- Holds at least 8 litres of water for the dust mist of a floor grinder; 400 a year.
- It stands on a steel shelf between two side plates 488 mm apart. The shelf is 183 mm deep. Datum: the shelf's top and the tank's middle.
- Two steel straps, 30 mm wide and lined with foam, cross it at 120 mm to each side. They are screwed to the shelf 78 mm ahead of and behind the middle.
- A cover's underside lies 242 mm above the shelf. On the middle line it has an 80 mm hole, through which the filler must rise above the cover's top, at 245 mm. The filler takes a push-on cap for a 64 mm neck, with a valve that lets air in as the water is drawn.
- A suction pipe with level switch needs a 20 mm grommet hole on top, 175 mm to one side, and reaches down to 10 mm above the shelf.
- Vibration all day. The machine is tipped back 70 degrees with the tank full.

A closed, seamless box with a neck, 400 times a year, suits rotational moulding: the tool is simple and the hollow needs no core. HDPE stands water, knocks and vibration.

The body is 430 × 124 × 200 mm outside. With walls of 4 mm it holds about 9 litres. Its depth leaves room in front and behind for the straps' feet, 78 mm from the middle. The box's outer edges have an 18 mm radius, so that the powder flows and the wall stays even.

Two grooves, 3 mm deep with sloping sides, cross the top under the straps. They keep the tank from creeping sideways when it shakes or is tipped.

The 64 mm neck grows from a cone on the roof and ends 260 mm above the shelf, 15 mm above the cover. That alone would not keep spilt water out: the cover's 80 mm hole leaves an open ring 8 mm wide, and what runs down the neck would get in under the cover. So a flat collar of EPDM rubber is stretched over the neck and lies on the cover, at least 10 mm beyond the hole all round: 60 mm bore, 100 mm outside, 2 mm thick. The cap's rim ends 3 mm above the cover, so the collar fits under it. The collar goes on after the cover and comes off before it. It is a part of its own, cut from 2 mm sheet. The program below builds it separately, under the name collar, as it sits on the neck: stretched to a bore of 64 mm, and so to about 103 mm outside. The program's result is the tank alone. The cap with its valve is bought, and is not in the program. The filler opening, 50 mm wide, and the 20 mm pipe hole are cut after moulding, which gives the grommet a clean edge.

The part in FreeCAD (millimetres):

```python
"""Tank. Nine litres of water for the mist; the straps press on foam in its two grooves. A rubber collar, stretched over its neck, closes the cover's hole."""

import FreeCAD as App
import Part
from FreeCAD import Vector

STRAP_W = 30
STRAP_GROOVE = 3
TANK_X, TANK_Y, TANK_H, TANK_T, FILLER_D, FILLER_H, TANK_STRAP_X = 215, (230, 354), 200, 4, 64, 60, 120


def both_sides(half):
    """Corners on the +x side, followed by their mirror images."""
    return [*half, *((-x, z) for x, z in half[::-1])]


def inset_line(line, t):
    """The corners of an open line (x, z), moved by t to its left."""
    points = [Vector(x, 0, z) for x, z in line]
    ways = [(b - a).normalize() for a, b in zip(points, points[1:])]
    return [at + Vector(-a.z - b.z, 0, a.x + b.x) * (t / (1 + a.dot(b))) for at, a, b in zip(points, ways[:1] + ways, ways + ways[-1:])]


def round_bar(d, z0, z1, at=(0, 0)):
    return Part.makeCylinder(d / 2, z1 - z0, Vector(at[0], at[1], z0))


def block(x, y, z):
    """A box between two sizes in each of x, y and z."""
    return Part.makeBox(x[1] - x[0], y[1] - y[0], z[1] - z[0], Vector(x[0], y[0], z[0]))


def tank_body(inset=0):
    half = (TANK_Y[1] - TANK_Y[0]) / 2
    body = block((inset - TANK_X, TANK_X - inset), (inset - half, half - inset), (inset, TANK_H - inset))
    body = body.makeFillet(18 - inset, body.Edges)
    groove_line = both_sides([(STRAP_W / 2 + 12, TANK_H + STRAP_GROOVE), (STRAP_W / 2 + 0.1, TANK_H - STRAP_GROOVE)])
    corners = inset_line(groove_line, inset)
    section = Part.Face(Part.makePolygon(corners + corners[:1]))
    for x in (TANK_STRAP_X, -TANK_STRAP_X):
        body = body.cut(section.translated(Vector(x, -half, 0)).extrude(Vector(0, 2 * half, 0)))
    neck = inset_line([(FILLER_D / 2 + 16, TANK_H - 6), (FILLER_D / 2, TANK_H + 10), (FILLER_D / 2, TANK_H + FILLER_H), (0, TANK_H + FILLER_H)], inset)
    shoulder = Part.makeCone(neck[0].x, neck[1].x, neck[1].z - neck[0].z, Vector(0, 0, neck[0].z))
    pipe = round_bar(2 * neck[1].x, neck[1].z, neck[2].z)
    return body.fuse(shoulder.fuse(pipe)).removeSplitter()


tank = tank_body()
tank = tank.cut(tank_body(TANK_T))
tank = tank.cut(round_bar(FILLER_D - 2 * TANK_T - 6, TANK_H, TANK_H + FILLER_H))
tank = tank.cut(round_bar(20, TANK_H - 10, TANK_H, (TANK_X - 40, 0)))

result = tank.removeSplitter()
Part.show(result)
```
